The flight controller, a 38 x 38 mm box of 20 g, needs a floor above the power board in a drone's hub. Datum: the middle of that board's top face.

Four M2.5 posts, 5 across and 10 high, stand at (±31, ±11). The controller sits centrally on four foam pads, 10 x 10, centred at (±12, ±12).

Two battery terminals are at (±7, -30), 10 x 10. Their screws' heads reach 10.2 up, and the barrels of their lugs, beyond y = -35, reach 13.9. A key must come down on the screws from above, so stay out of everything beyond y = -25. The floor itself goes in and out through a hatch of 92 x 76. The craft pulls up to twice its weight in flight. We build 150 a year.

With 20 g to carry, even at twice its weight, a flat sheet is enough: 0.91 mm 7075-T6, cut by laser and anodised. It measures 70 x 40. The length leaves 4 mm of metal outside the post holes' centres, and the width supports the pads, which reach y ±17, and the whole 38 mm box.

The edge at y = -20 stays 5 mm short of the terminals. That matters because their screws stand 0.2 higher than the posts, so a wider sheet would lie on live metal and hide the screws from the key.

The four holes are 2.7 for M2.5. The corners are rounded to 9, and a 16 mm hole in the middle lies clear of the pads. At 70 x 40 it lifts out through the hatch easily.

The model, in OpenSCAD:

```openscad
// Controller deck. z = 0 is its underside, which lies on the posts, 10 above the middle of the power board's top face.

$fn = 96;

eps = 0.01;
clear_m2_5 = 2.7;  // clearance hole for M2.5
thin_sheet = 0.91;
pdb_holes = [for (x = [-31, 31], y = [-11, 11]) [x, y]];
deck_w = 70;
deck_l = 40;
deck_r = 9;
fc_pad_pitch = 24;

module deck() {
    difference() {
        linear_extrude(thin_sheet)
            offset(r = deck_r)
                square([deck_w - 2 * deck_r, deck_l - 2 * deck_r], center = true);

        translate([0, 0, -eps])
            cylinder(r = fc_pad_pitch / 3, h = thin_sheet + 2 * eps);

        for (p = pdb_holes)
            translate([p[0], p[1], -eps])
                cylinder(d = clear_m2_5, h = thin_sheet + 2 * eps);
    }
}

deck();
```
